A drone's washing kit hangs from this lid, which also closes the box below. x runs forward along the spray lance, y to the left, z up from the lid's underside; mm.

- Box outline: 64 wide at x -163, widening to 102 at x -117, then straight to x 35; corners R3. A foam seal is stuck under the lid along this edge, with a strip 3 wide across at x -72, over the wall between the box's wet rear and its dry front.
- Hanging bracket above: foot 52 across, centred at (-72, 0), M4 threads at x -78 and -66, y ±17, screwed from below.
- Two lance clamps below: M4 threads at x -94 and 26, y ±33, screwed from above.
- Circuit board below, on spacers, held by M2.5 screws from below: x -47.5 and 13.5, y 16.5 and 42.5.
- One M12 cable gland with lock nut, into the dry front: anywhere there on the right half that a spanner reaches.
- Worst load, from 50 N at the nozzle: the front clamp pushes up with 220 N, the rear one pulls down with 190 N.
- Rain and spray; 120 a year.

The lid is the beam between bracket and lance clamps, so stiffness matters more than shape. A flat 3 mm plate of 6061-T6, laser-cut and anodised, does it.

The worst bending is at the bracket foot's front edge, x -46: 220 N × 72 mm = 15.8 N m. Over a section 102 wide and 3 thick (153 mm³) that is about 105 MPa on average. It is higher close to the foot, and the alloy yields at about 275.

The outline follows the box, so the seal lies flat to the edge. Eight 4.5 mm holes pass the M4 screws of bracket and clamps with some play for lining up. The board's four holes are tapped M2.5 in the plate, so no nuts are needed above it.

The gland's hole is 12.2, at (-34, -30): opposite the board, and about 16 mm clear of the bracket's foot for the spanner.

CAD program (build123d, mm):

```python
"""Box lid."""

from build123d import *

CUT = Mode.SUBTRACT
SIDES = (1, -1)  # left, right
WALL = 2
PLATE = 3
PAYLOAD_AT = (-17, 29.5, 10)
PAYLOAD_SCREWS = [(a * 30.5, b * 13) for a in SIDES for b in SIDES]
BOX_TAIL = -163
BOX_KINK = -117
BOX_NOSE = 35
BOX_W = 102
BOX_TAIL_W = 64
BOX_R = 1.5 * WALL  # the box's outside corners, which the lid follows
STATIONS = (-94, 26)
LID_SCREW_Y = 33
BRACKET_X = -72
GLAND_AT = (-34, -30)
HANGER_SCREWS = [(a * 6, b * 17) for a in SIDES for b in SIDES]


def posts(d, points, z0, z1, mode=Mode.ADD, at=Location()):
    add([at * Pos(x, y, z0) * Solid.make_cylinder(d / 2, z1 - z0) for x, y in points], mode=mode)


def box_outline(z, inset=0):
    half = [(BOX_TAIL, BOX_TAIL_W / 2), (BOX_KINK, BOX_W / 2), (BOX_NOSE, BOX_W / 2)]
    with BuildSketch(Plane.XY.offset(z)) as outline:
        Polygon(*[(x, -y) for x, y in half], *half[::-1], align=None)
        if inset:
            offset(amount=-inset, kind=Kind.INTERSECTION)
        if inset < BOX_R:
            fillet(outline.vertices(), max(BOX_R - inset, 1))
    return outline.sketch


def lid_holes():
    """Saddle screws, hanger screws, board screws."""
    return ([(x, s * LID_SCREW_Y) for x in STATIONS for s in SIDES], [(BRACKET_X + x, y) for x, y in HANGER_SCREWS],
            [(PAYLOAD_AT[0] + x, PAYLOAD_AT[1] + y) for x, y in PAYLOAD_SCREWS])


saddles, hanger, board = lid_holes()
with BuildPart() as lid:
    extrude(box_outline(0), PLATE)
    posts(4.5, saddles + hanger, 0, PLATE, CUT)
    posts(2.5, board, 0, PLATE, CUT)
    posts(12.2, [GLAND_AT], 0, PLATE, CUT)  # cable gland M12

result = lid.part
```
